- Sets the base of a fork or a hand 8 mm off a servo bracket in a small robot's arm.
- Datum: centre of the base's 18 × 18 mounting face, z toward the bracket.
- On the base side, z = 0: two pips, 2.2 diameter and 1.6 high, at y = ±6.25. Two 2 × 6 tapping screws come through a 2 mm floor at (4.95, −4.95) and (−4.95, 4.95).
- On the bracket side, z = 8: 1.2 mm sheet with slots for the same pips at the same places. Two 2.3 × 6 tapping screws come through it at (4.95, 4.95) and (−4.95, −4.95).
- Loads: 0.98 N m of bending when a servo stalls; 0.1 N m of twist from a loaded, bent arm, and 1.03 N m when the shoulder servo stalls with the upper arm straight out sideways and the elbow bent.
- 6,000 a year; dry rooms.

Screws arrive from both sides, so I give each pair its own diagonal and they never meet. The holes run right through: 1.8 mm for the 2.3 screws, 1.6 mm for the 2 mm ones.

Glass-filled nylon, PA6-GF30, holds tapping screws well, and 6,000 a year pays for a simple mould. When a servo stalls, the worse-loaded screw at either face pulls about 65 N. Behind their points, the bracket's screws have 3 mm of full thread in the nylon and the base's screws 2.4 mm, so the shear is only 3.0 and 4.3 MPa.

The base's pips enter two 2.26 mm bores, and matching pips on the far face enter the bracket. Twist therefore passes through the pips, without relying on screw friction: 100/12.5 = 8 N on each from a loaded arm, and 1030/12.5 = 82 N at a stall. The stall puts 22 MPa of shear on a pip and, with the force 0.6 mm above its root, 47 MPa of bending, under half of the roughly 110 MPa that this nylon bears in room air.

The block is cored from the base side to a depth of 6.5 mm, which avoids thick sections and leaves a 1.5 mm skin. Sides have 1° of draft. A hollow tail extends 6 mm beyond the square on one side.

The model, in FreeCAD:

```python
"""Spacer."""

import math
import FreeCAD as App
import Part
from FreeCAD import Vector

PILOT_2, PILOT_23 = 1.6, 1.8
LEAD_IN = 0.4
DRAFT = 1.0
BASE_W = 18.0
PCD = 14.0
DIAGONAL = PCD / 2 * math.cos(math.radians(45))
PILOTS = [(DIAGONAL, DIAGONAL), (-DIAGONAL, -DIAGONAL)]
WELLS = [(DIAGONAL, -DIAGONAL), (-DIAGONAL, DIAGONAL)]
PIP_D, PIP_H, PIP_APART, PIP_PLAY = 2.2, 1.6, 12.5, 0.06  # two pips at each face clock base, spacer and bracket and take the twist
PIPS = [(0, PIP_APART / 2), (0, -PIP_APART / 2)]
SPACER_H, SPACER_TAIL = 8.0, 6.0


def peg(places, diameter, start, end, draft=0.0):
    """Round pegs along z, of that diameter at start and narrowing toward end."""
    length = end - start
    if draft:
        tip = diameter / 2 - length * math.tan(math.radians(draft))
        return [Part.makeCone(diameter / 2, tip, length, Vector(x, y, start)) for x, y in places]
    return [Part.makeCylinder(diameter / 2, length, Vector(x, y, start)) for x, y in places]


def pips(places, z):
    """Locating pips on a face, each with a lead-in."""
    return peg(places, PIP_D, z, z + PIP_H - LEAD_IN) + peg(places, PIP_D, z + PIP_H - LEAD_IN, z + PIP_H, draft=35)


def rounded_wire(x, width, depth, radius, z):
    """Rounded rectangle centred on (x, 0)."""
    w, d = width / 2, depth / 2
    k = radius * (1 - math.sqrt(0.5))
    edges = []
    corners = []
    for sx, sy in ((1, 1), (-1, 1), (-1, -1), (1, -1)):
        points = [(w, d - radius), (w - k, d - k), (w - radius, d)]
        if sx * sy < 0:
            points.reverse()
        corners.append([Vector(x + sx * px, sy * py, z) for px, py in points])
    for i, (a, b, c) in enumerate(corners):
        edges.append(Part.Arc(a, b, c).toShape())
        edges.append(Part.LineSegment(c, corners[(i + 1) % 4][0]).toShape())
    return Part.Wire(edges)


def rounded_block(x, width, depth, radius, height):
    """Rounded rectangle drawn up from z = 0 with draft."""
    inset = height * math.tan(math.radians(DRAFT))
    return Part.makeLoft([
        rounded_wire(x, width, depth, radius, 0),
        rounded_wire(x, width - 2 * inset, depth - 2 * inset, radius - inset, height),
    ], True, True)


def cross_wire(length, width, depth, inset, z):
    """Cross with its outline moved in by inset, which rounds the inner corners."""
    a, b, c = length / 2, width / 2, depth / 2
    m = b - inset * math.sqrt(0.5)
    corners = []
    for sx, sy in ((1, 1), (-1, 1), (-1, -1), (1, -1)):
        points = [(a - inset, b - inset), (b, b - inset), (m, m), (b - inset, b), (b - inset, c - inset)]
        if sx * sy < 0:
            points.reverse()
        corners.append([Vector(sx * px, sy * py, z) for px, py in points])
    edges = []
    for i, (p, q, mid, r, s) in enumerate(corners):
        edges.append(Part.LineSegment(p, q).toShape())
        edges.append(Part.Arc(q, mid, r).toShape())
        edges.append(Part.LineSegment(r, s).toShape())
        edges.append(Part.LineSegment(s, corners[(i + 1) % 4][0]).toShape())
    return Part.Wire(edges)


spacer = rounded_block(-SPACER_TAIL / 2, BASE_W + SPACER_TAIL, BASE_W, 1.5, SPACER_H)

# coring
core_h = SPACER_H - 1.5
cross = Part.makeLoft([
    cross_wire(BASE_W - 3.6, 4.4, 7.4, 0.001, 0),  # inner corners all but sharp at the mouth
    cross_wire(BASE_W - 3.6, 4.4, 7.4, core_h * math.tan(math.radians(DRAFT)), core_h),
], True, True)
tail = rounded_block(-BASE_W / 2 - SPACER_TAIL / 2 + 1, SPACER_TAIL - 1.6, BASE_W - 3.6, 0.8, core_h)
spacer = spacer.cut([cross, tail])

bores = peg(PILOTS, PILOT_23, 0, SPACER_H)
bores += peg(WELLS, PILOT_2, 0, SPACER_H)
bores += peg(PIPS, PIP_D + PIP_PLAY, 0, SPACER_H - 1.5)
spacer = spacer.cut(bores)
spacer = spacer.multiFuse(pips(PIPS, SPACER_H)).removeSplitter()

result = spacer
Part.show(result)
```
